The fork frame of a 2,000 kg pallet truck needs a level rib to tie its heel together. Measure x forward from the heel wall's front face, y from the centre line and z from the floor, with the forks lowered.

The rib's top is level with the heel wall's top, at z 168.7. It runs between two thick cheeks whose inner faces are at y ±290. Six upright ribs, 12.7 thick, stand on it and end at x 66: pairs centred at y ±22, ±166 and ±199. The middle pair takes the lift cylinder's push, up to 27.5 kN, on an axis at x 106.

Below, a lifting lever on each side, near y ±183, comes up to z 150 at x 66 and z 156 at x 88. Three sensor cables of 4 mm climb the heel wall at y 42, 62 and 82, about 6 mm in front of it. All joints are welded. 300 a year.

What this rib does is spread the cylinder's push from the middle ribs into the heel wall and the cheeks. A flat bar shape does that, so it is a single laser-cut plate of S355, 12.7 thick, 580 long and 66 deep.

The depth matches the upright ribs, which so stand on it over its full width and can be welded along their feet. Going deeper would bring it toward the levers: its underside is at z 156, and they reach that height at x 88. At x 66 it still has 6 mm over them.

The cables need a way past. A notch in the rear edge, from y 30 to 94 and 16 deep, passes all three together and leaves 50 mm of plate in front of it. Its inner corners have a 7 mm radius, so they don't start a crack. The notch lies beside the middle ribs, not under them. But it starts only 1.3 mm from the nearer one, whose face is at y 28.7, so on that side the rib's foot can be welded only along the 50 mm in front of the notch.

The part in build123d (millimetres):

```python
"""Lower cross rib. Here x 0 lies 18 in front of the heel wall's front face, and z 0 is the rib's underside, 156 above the floor."""

from build123d import *

T13 = 12.7
HEEL_X = -18
HEEL_CHEEK_Y = 290
RIB_X = 48
RISER = (32, 64)  # notch in the lower cross rib for the sensor cables
JUNCTION_AT = (62, 269)
CUT = Mode.SUBTRACT


def shape(*corners):
    """A face through corners (u, v), or (u, v, radius) where they are rounded."""
    with BuildSketch() as sketch:
        area = sum(a[0] * b[1] - a[1] * b[0] for a, b in zip(corners, corners[1:] + corners[:1]))
        Polygon(*[c[:2] for c in (corners if area > 0 else corners[::-1])], align=None)
        for u, v, radius in (c for c in corners if len(c) > 2):
            fillet(sketch.vertices().sort_by_distance((u, v, 0))[0], radius)
    return sketch.face()


def both_sides(*corners, axis=0):
    """The corners, and back through their mirror images."""
    return *corners, *[tuple(-c if k == axis else c for k, c in enumerate(corner)) for corner in corners[::-1]]


back = HEEL_X
half = HEEL_CHEEK_Y
notched = True

with BuildPart() as rib:
    with BuildSketch():
        add(shape(*both_sides((back, half), (RIB_X, half), axis=1)))
        if notched:
            with Locations((back, JUNCTION_AT[0])):
                RectangleRounded(*RISER, 7, mode=CUT)
    extrude(amount=T13)

result = rib.part
```
